Front and both sides of a cleanroom cabinet's hood, 1000 wide, 550 deep, 332 high (mm). Floor, back and lid fit inside.

Front positions: (from middle, up). Right side: (back from front, up).

- Front: 12 mm lamps and button at (-50/-15/20/55, 128); 19 mm button (-145, 128); buzzer (-460, 37); board on M3 at (7±105, 162±67.5)
- Front, options opened later by hand: round 44 (-460, 292); 35x165 (-460, 182); 215x200 (-305, 202)
- Right: a hatch, 358x129, comes out at (237.5, 80); a cover, 410x154, closes its way out, on M4 clinch nuts at (237.5±196, 78±50)
- Right: digits 50.3x42 (90, 277), their board on M3 at (90±35, 264±40); 12 mm keys (17, 103/128/153); data socket 10x18.5 (17, 47); mains inlet 27.5x47.5 (475, 82)
- Right, gas units, under 1 kg: necks 16 (90, 184), 39 (365, 237), 14 (155, 219/295); two M4 (252/272, 237)
- Wiped often
- 120 a year, no press dies

One strip of 1.5 mm 304 sheet with two bends makes all three walls. The front corners, which everyone sees and wipes, are then smooth 3 mm radii without a weld. The back stays open, and a separate sheet is set in there and welded.

All openings are laser-cut in the flat sheet before bending. That puts front and side controls in one set-up, and needs no punches at 120 a year.

The opening for the hatch is 370 x 140 mm, which leaves 6 mm at each end, 7.5 mm below and 3.5 mm above as it comes out. Holes for lamps, keys and buttons are 0.2 mm over their threads. Seven 4 mm holes let the buzzer be heard.

The three options are outlined by 1.5 mm slits and hang on four tabs, each 2 mm wide. A fitter can cut these by hand, and until then the front stays closed but for the slits.

The light gas units bolt straight to the side wall, so no inner frame is needed. The outside is polished for wiping.

CAD program (build123d, mm):

```python
"""Hood wrap. Its front's outer face lies at y = -50 and its lower edge at z = 0; the heights below are from the floor on which the cabinet stands."""

from build123d import *

SHEET = 1.5
GASKET_FITTED = 3
CORNER = 3  # radius of laser-cut corners
CLEAR = {3: 3.4, 4: 4.5, 5: 5.5, 6: 6.6, 8: 9}
CLINCH_HOLE = {4: 5.4, 5: 6.4}
BREAK = 0.5  # holes for the gas units' necks are so much wider than the necks
WIDTH = 1000
DEPTH = 500
BASE_Z, BODY_H = 105, 1540
HALF = WIDTH / 2
ROOF_Z = BASE_Z + BODY_H
OVERHANG = 50  # the front's outer face lies so far before y = 0
HOOD_Z, HOOD_TOP = ROOF_Z + GASKET_FITTED, 1980
HOOD_H = HOOD_TOP - HOOD_Z
OPTION_X = -460
KNOCK_ROUND, KNOCK_SLOT, KNOCK_SQUARE = (OPTION_X, 1940, 44), (OPTION_X, 1830, 35, 165), (-305, 1850, 215, 200)  # x, z, sizes
KNOCK_SLIT, KNOCK_TAB = 1.5, 2
BUZZER_Z = 1685
BUZZER_HOLE = 4
BUZZER_CIRCLE = 12
CONTROL_Z, RUN_X, LAMP_X, LAMP_PITCH = 1776, -145, -50, 35
AMBER_X, GREEN_X, MUTE_X, RED_X = (LAMP_X + i * LAMP_PITCH for i in range(4))
LAMP_THREAD = 12
RUN_THREAD = 19
BOARD_X, BOARD_Z, BOARD_HOLES = 7, 1810, (210, 135)
DISPLAY_Y, DISPLAY_Z = 40, 1912
DISPLAY_HOLES = (70, 80)
DIGITS_AT = 13
DISPLAY_CUT = (52, 44)
KEY_Y, KEY_PITCH = -33, 25
KEYS = {"set": -KEY_PITCH, "down": 0, "up": KEY_PITCH}
ACCESS, ACCESS_Z = (370, 140), 1726
COVER_SCREWS = (392, 100)
FILTER_Y = 187.5
VALVE_Y, VALVE_Z = 40, 1832
GAS_Z = 1885
REGULATOR_Y = 315
SOLENOID_Y = 212
VALVE_NECK = 16
REGULATOR_NECK = 39
SOLENOID_SCREWS = 20
METER_Y = 105
METER_Z = 1905
METER_PORTS = 76
METER_NECK = 14
IEC_Y, IEC_Z, DSUB_Z = 425, 1730, 1695
IEC_CUT, DSUB_CUT, DSUB_SCREWS = (27.5, 47.5), (10, 18.5), 25  # IEC 60320 C14 with switch and fuse; nine-pin D-sub
UP = (0, 0, 1)
RIGHT = (1, 0, 0)
REAR = (0, 1, 0)
CUT = Mode.SUBTRACT


def outline(*corners):
    """A polygon; a corner (u, v, r) is rounded, or chamfered where r is negative."""
    with BuildSketch(mode=Mode.PRIVATE) as shape:
        points = [corner[:2] for corner in corners]
        turn = sum(a[0] * b[1] - b[0] * a[1] for a, b in zip(points, points[1:] + points[:1]))
        Polygon(*(points if turn > 0 else points[::-1]), align=None)
        for corner in corners:
            if len(corner) == 3:
                (fillet if corner[2] > 0 else chamfer)(shape.vertices().sort_by_distance(corner[:2])[0], abs(corner[2]))
    return shape.sketch


def folded(*points, t=SHEET):
    """The section of a sheet with square bends. One face runs through the points, and the metal lies on its left."""
    points = [Vector(p) for p in points]
    lefts = [Vector(UP).cross(b - a).normalized() for a, b in zip(points, points[1:])]
    near, far = [(points[0],)], [(points[0] + lefts[0] * t,)]
    for point, before, after in zip(points[1:], lefts, lefts[1:]):
        outside = before.cross(after).Z > 0
        near.append((point, 2 * t if outside else t))
        far.append((point + (before + after) * t, t if outside else 2 * t))
    near.append((points[-1],))
    far.append((points[-1] + lefts[-1] * t,))
    return outline(*[(p.X, p.Y, *radius) for p, *radius in near + far[::-1]])


def grid(pitch):
    return [(i * pitch[0] / 2, j * pitch[1] / 2) for i in (-1, 1) for j in (-1, 1)]


def knock_out(x, z, w, h=None):
    """A slit round an optional cut-out, which hangs on four tabs."""
    with BuildSketch(mode=Mode.PRIVATE) as slit:
        with Locations((x, z - HOOD_Z)):
            if h:
                Rectangle(w, h)
                Rectangle(w - 2 * KNOCK_SLIT, h - 2 * KNOCK_SLIT, mode=CUT)
            else:
                Circle(w / 2)
                Circle(w / 2 - KNOCK_SLIT, mode=CUT)
            Rectangle(2 * w, KNOCK_TAB, mode=CUT)
            Rectangle(KNOCK_TAB, 2 * (h or w), mode=CUT)
    return slit.sketch


def service_side():
    """The openings in the hood's right side, by y and z."""
    with BuildSketch(mode=Mode.PRIVATE) as openings:
        with Locations((FILTER_Y, ACCESS_Z)):
            RectangleRounded(*ACCESS, CORNER)
            with Locations(*grid(COVER_SCREWS)):
                Circle(CLINCH_HOLE[4] / 2)
        with Locations((DISPLAY_Y, DISPLAY_Z)):
            with Locations((0, DIGITS_AT)):
                RectangleRounded(*DISPLAY_CUT, CORNER)
            with Locations(*grid(DISPLAY_HOLES)):
                Circle(CLEAR[3] / 2)
        with Locations(*[(KEY_Y, CONTROL_Z + z) for z in KEYS.values()]):
            Circle(LAMP_THREAD / 2 + 0.1)
        with Locations((KEY_Y, DSUB_Z)):
            RectangleRounded(*DSUB_CUT, 2)
            with GridLocations(0, DSUB_SCREWS, 1, 2):
                Circle(3.2 / 2)
        with Locations((IEC_Y, IEC_Z)):
            RectangleRounded(*IEC_CUT, 1)
        for y, z, neck in ((VALVE_Y, VALVE_Z, VALVE_NECK), (REGULATOR_Y, GAS_Z, REGULATOR_NECK)):
            with Locations((y, z)):
                Circle((neck + BREAK) / 2)
        with Locations((SOLENOID_Y, GAS_Z)), GridLocations(SOLENOID_SCREWS, 0, 2, 1):
            Circle(CLEAR[4] / 2)
        with Locations((METER_Y, METER_Z)), GridLocations(0, METER_PORTS, 1, 2):
            Circle((METER_NECK + BREAK) / 2)
    return openings.sketch


with BuildPart() as wrap:
    extrude(folded((-HALF, DEPTH), (-HALF, -OVERHANG), (HALF, -OVERHANG), (HALF, DEPTH)), amount=HOOD_H)
    with BuildSketch(Plane.XZ.offset(OVERHANG)):
        for shape in (KNOCK_ROUND, KNOCK_SLOT, KNOCK_SQUARE):
            add(knock_out(*shape))
        with Locations((OPTION_X, BUZZER_Z - HOOD_Z)):
            Circle(BUZZER_HOLE / 2)
            with PolarLocations(BUZZER_CIRCLE / 2, 6, 30):
                Circle(BUZZER_HOLE / 2)
        with Locations((RUN_X, CONTROL_Z - HOOD_Z)):
            Circle(RUN_THREAD / 2 + 0.1)
        with Locations(*[(x, CONTROL_Z - HOOD_Z) for x in (AMBER_X, GREEN_X, MUTE_X, RED_X)]):
            Circle(LAMP_THREAD / 2 + 0.1)
        with Locations((BOARD_X, BOARD_Z - HOOD_Z)), Locations(*grid(BOARD_HOLES)):
            Circle(CLEAR[3] / 2)
    extrude(amount=-SHEET, mode=CUT)
    extrude(Plane((HALF, 0, -HOOD_Z), REAR, RIGHT) * service_side(), amount=-SHEET, mode=CUT)

result = wrap.part
```
